When a robot docks, two sprung contacts press on plates in a plastic holder at its front. The holder is only bonded to a thin skin, so something must pass the force to the frame.

- Datum: x across from the centre line, y rearward from the axle, z from the floor, in mm.
- Holder's back: upright at y = -241, 70 wide. The contacts are centred at z = 74 and 98, with screw heads at x = ±18 and cable terminals in the middle.
- Frame: a level steel surface at z = 84, with M5 threads at (±18, -174).
- A lidar stand has its legs at x = ±40 and beyond, on the same surface.
- Force: 20 N from each contact, rearward.
- The contacts' cables must leave freely.
- 1,000 a year, indoors.

The frame's surface at z = 84 is almost level with the midpoint between the contacts, z = 86. So a flat 4 mm plate laid on it meets the holder's back exactly midway, from 84 to 88, clear of both rows of screw heads. No bend is needed. I laser it from 5052 aluminium.

The plate is 64 mm wide and passes between the lidar stand's legs. It runs 79 mm forward to the holder. Its middle is cut out 44 mm wide, which leaves the terminals and cables free and makes two fingers, each 10 mm wide and 55 mm long. They bear near the holder's ends.

The force runs along the fingers: 20 N on 40 mm² is 0.5 MPa. The 24 mm deep root holds both screws. Their 5.5 mm holes allow a quarter of a millimetre each way. The inner corners have a 6 mm radius.

The part in build123d (millimetres):

```python
"""Contact stay. Lies on the frame's level steel surface, and bears on the holder's back midway between the contacts."""

import math
from bisect import bisect
from functools import cache
from build123d import *

FULLNESS = 2.95  # the plan is a rounded square: 2 would be a circle
SIDE_DRAFT, CROWN_DRAFT = 2.6, 1.5
HULL = [  # height, half width, half depth
    (50, 251, 251), (130, 250, 250), (195, 248, 248), (260, 240, 241), (320, 232, 233), (380, 226, 226), (450, 223, 220), (600, 220, 212),
    (900, 215, 200), (1180, 210, 192), (1230, 207, 188), (1265, 199, 180), (1295, 177, 163), (1316, 144, 137), (1327, 104, 104), (1333, 45, 48)]
SKIRT_LEVELS = range(50, 351, 30)
COLUMN_LEVELS = [300, 320, 350, *range(380, 1141, 40), 1170, 1195, 1215, 1235, 1255, 1272, 1287, 1300, 1310, 1318, 1324, 1328, 1331, 1333]
SCREEN_Z = 900
CONTACT_Z = (74, 98)
DOCK_WALL = 2.5
CONTACT_BACK = 7
STAY, STAY_FINGER, STAY_ROOT, STAY_HOLES = (64, 162), 10, 24, (18, 174)  # the contacts' stay: its width, and where it begins ahead of the axle
CASTER_H = 78
HEAVY = 4
BRIDGE_T = 6
CLEAR = {3: 3.4, 4: 4.5, 5: 5.5, 6: 6.6, 8: 9}  # ISO 273 clearance holes
SIDES = (1, -1)
HIGH = (Align.CENTER, Align.CENTER, Align.MAX)


def sin(angle):
    return math.sin(math.radians(angle))


def cos(angle):
    return math.cos(math.radians(angle))


def tan(angle):
    return math.tan(math.radians(angle))


def girth(z):
    """Half width and half depth of the hull at a height, on a curve through its rows that never overshoots them."""
    k = min(max(bisect([row[0] for row in HULL], z) - 1, 0), len(HULL) - 2)
    step = HULL[k + 1][0] - HULL[k][0]
    t, sizes = (z - HULL[k][0]) / step, []
    for i in (1, 2):
        rates = [(b[i] - a[i]) / (b[0] - a[0]) for a, b in zip(HULL, HULL[1:])]
        slopes = [rates[0], *(2 * p * q / (p + q) for p, q in zip(rates, rates[1:])), rates[-1]]
        sizes.append((1 + 2 * t) * (1 - t) ** 2 * HULL[k][i] + t * t * (3 - 2 * t) * HULL[k + 1][i] + t * (1 - t) * step * ((1 - t) * slopes[k] - t * slopes[k + 1]))
    return sizes


def half_ring(z, a, b, inset=0, past=0, fall=0):
    """The front half of a rounded square, inset all round, closed across y = past, and falling away from the seam."""
    def spot(angle):
        reach = (abs(cos(angle)) ** FULLNESS + abs(sin(angle)) ** FULLNESS) ** (-1 / FULLNESS)
        y = past - (b + past) * reach * sin(angle)
        return Vector((a + y * tan(SIDE_DRAFT)) * reach * cos(angle), y, z)

    points = [spot(angle) + (spot(angle + 0.1) - spot(angle - 0.1)).normalized().cross(Vector(0, 0, inset)) for angle in range(0, 181, 10)]
    points[0], points[-1] = spot(0) - (inset, 0, 0), spot(180) + (inset, 0, 0)
    ways = [Vector(-sin(SIDE_DRAFT), side * cos(SIDE_DRAFT), 0) * (b - inset) * math.radians(10) for side in (-1, 1)]
    points, ways = ([Vector(v.X, v.Y, v.Z + v.Y * tan(fall)) for v in row] for row in (points, ways))
    arch = Edge.make_spline(points, ways, parameters=list(range(len(points))), scale=False)
    return Face(Wire([arch, Edge.make_line(points[-1], points[0])]))


@cache
def hull(upper, inset=0):
    """The front half of the skirt's or the column's form, inset below the skin. A room runs past the seam."""
    rings = []
    for z in COLUMN_LEVELS if upper else SKIRT_LEVELS:
        (a, b), (a_over, b_over) = girth(z), girth(z + 0.01)
        lean = math.degrees(math.atan((a + b - a_over - b_over) / 0.02))
        rings.append(half_ring(z - inset * sin(lean), a, b, inset * cos(lean), past=0.5 * (inset > 0), fall=CROWN_DRAFT * sin(lean) * (z > SCREEN_Z)))
    with BuildPart() as form:
        loft(rings)
    return form.part


def on_skin(upper, x, z, inset=0):
    """The plane that touches the front half at x and z: its y runs up and its z points outward."""
    point, normal = min(hull(upper, inset).solid().find_intersection_points(Axis((x, 0, z), (0, -1, 0))), key=lambda hit: hit[0].Y)
    return Plane(point, Vector(0, 0, 1).cross(normal), normal)


def holes(places, d, depth=12):
    """Holes into the faces that the places look out of."""
    with Locations(*places), Locations((0, 0, 0.5)):
        Cylinder(d / 2, depth + 0.5, align=HIGH, mode=Mode.SUBTRACT)


def pair(u, v=0, z=0):
    return [Pos(side * u, v, z) for side in SIDES]


DOCK = on_skin(False, 0, sum(CONTACT_Z) / 2).location
RISER_TOP = CASTER_H + BRIDGE_T
STAY_SCREWS = pair(STAY_HOLES[0], -STAY_HOLES[1], RISER_TOP + HEAVY)

tip = (DOCK * Pos(0, 0, -CONTACT_BACK - DOCK_WALL)).position.Y
with BuildPart() as stay:
    with BuildSketch(Plane.XY.offset(RISER_TOP)):
        with Locations((0, -STAY[1])):
            Rectangle(STAY[0], -tip - STAY[1], align=(Align.CENTER, Align.MAX))
            with Locations((0, -STAY_ROOT)):
                Rectangle(STAY[0] - 2 * STAY_FINGER, -tip, align=(Align.CENTER, Align.MAX), mode=Mode.SUBTRACT)
        fillet(vertices().filter_by(lambda v: v.Y > tip + 1), 6)
        fillet(vertices().group_by(Axis.Y)[0], 1)
    extrude(amount=HEAVY)
    holes(STAY_SCREWS, CLEAR[5])

result = stay.part
```
